The lower covers of a mobile robot come off for service. Each is held by two M5 fasteners below a horizontal steel tray, and six of these places need something to screw into.

- The fastener's axis is level, 21 mm below the tray's underside.
- The cover's 3 mm wall is clamped against the part's outer face; the smallest seats are 19 mm across inside.
- The tray is 4 mm thick, with a locating slot 10.2 mm long and 6.2 mm wide, its length centred over the fastener.
- At two of the six places the wall of a wheel well stands 9 mm to one side of the fastener's axis.
- Someone tugging at a cover with 400 N loads each of its two fasteners with 200 N, straight outward.
- The covers are removed often, so the thread must last.
- 6,000 a year, indoors.

This is a small hanging tongue, and at 6,000 a year it should cost little more than its cut. It is laser-cut from 6 mm S355, tumbled, tapped M5 and welded under the tray, then coated with it, with a plug in the thread to keep the paint out.

A steel thread 6 mm long withstands repeated use and needs no loose nut behind the cover. The tongue is 18 mm wide, so it backs nearly the full width of the 19 mm seat and the plastic is clamped flat. It can't be wider, because at the wheel wells its edge already meets the wall.

The pull bends it at the tray: 200 N x 21 mm = 4.2 Nm on a section of 18 x 6 mm, which is 39 MPa against a yield of 355. It ends 10 mm below the screw with rounded corners. A tab 10 mm wide and 3 mm high fits the tray's slot, so the thread stands in the right place without a welding fixture for each lug.

The model, in CadQuery:

```python
"""Cover lug. Its origin is the fastener's axis on the inner face; y points up to the tray and z out to the cover.
FASTENER_Z and TRAY_Z are heights above the floor."""

import cadquery as cq

FASTENER_Z = 199
TRAY_Z = 220
SHORT_TAB = 10
TAB_H = 3
LUG_T = 6

result = (
    cq.Workplane("XY")
    .polyline([(-9, -10), (9, -10), (9, TRAY_Z - FASTENER_Z), (-9, TRAY_Z - FASTENER_Z)])
    .close()
    .extrude(LUG_T)
    .edges("|Z and <Y")
    .fillet(5)
    # The tab stands on the plate's edge at y = TRAY_Z - FASTENER_Z
    .union(
        cq.Workplane("XY")
        .center(0, TRAY_Z - FASTENER_Z + TAB_H / 2)
        .rect(SHORT_TAB, TAB_H)
        .extrude(LUG_T)
    )
    .cut(cq.Workplane("XY").circle(5 / 2).extrude(LUG_T))
)
```
